A drone's propeller is held on its motor by two M3 button-head screws, 12 mm apart, that go through the hub into the motor. The heads are 5.7 mm across and would sink into the composite hub. Design the piece that goes between heads and hub.

The hub is 22 mm across and 5 mm thick, with a flat top. The motor's 4 mm pilot stands 1 mm proud of it in the centre. Thrust lifts the hub against the screws with 30 N, at up to 6,100 rpm, so the piece must be balanced and must not overhang the hub. It gets wet, and comes off whenever a blade is changed. We use 800 a year.

The piece only has to spread two screw forces and stay balanced, so a flat plate is enough. I laser-cut it from 1.5 mm 5052 sheet, tumble off the burrs and anodise it against rain.

Its outline is a slot shape 21 mm long and 13 mm wide. That stays inside the 22 mm hub and leaves material all round both heads, whose outer edges lie 8.9 mm from the centre. Thrust adds only 15 N at each screw; what the plate really spreads is the tightening force.

The centre hole is 4.2 mm, so the pilot enters it by 1 mm and stops short of the top face. The screw holes are 3.4 mm. The plate is symmetrical about both axes, so it adds no imbalance and fits either way up.

The model, in FreeCAD:

```python
"""Propeller plate."""

import FreeCAD as App
import Part
from FreeCAD import Vector

PROP_PLATE_T = 1.5
PROP_SCREW_R = 6
PROP_PILOT = 4
SCREW_CLEAR = {1.6: 1.8, 2: 2.4, 2.5: 2.9, 3: 3.4, 4: 4.5}
PROP_SCREWS = [(-PROP_SCREW_R, 0), (PROP_SCREW_R, 0)]

length, width = 21, 13
r = width / 2
c = length / 2 - r  # centre of the end arcs

outline = Part.Wire([
    Part.LineSegment(Vector(-c, -r, 0), Vector(c, -r, 0)).toShape(),
    Part.Arc(Vector(c, -r, 0), Vector(c + r, 0, 0), Vector(c, r, 0)).toShape(),
    Part.LineSegment(Vector(c, r, 0), Vector(-c, r, 0)).toShape(),
    Part.Arc(Vector(-c, r, 0), Vector(-c - r, 0, 0), Vector(-c, -r, 0)).toShape(),
])
plate = Part.Face(outline).extrude(Vector(0, 0, PROP_PLATE_T))

holes = [Part.makeCylinder(PROP_PILOT / 2 + 0.1, PROP_PLATE_T)]
for x, y in PROP_SCREWS:
    holes.append(Part.makeCylinder(SCREW_CLEAR[3] / 2, PROP_PLATE_T, Vector(x, y, 0)))
plate = plate.cut(holes)

result = plate
Part.show(result)
```
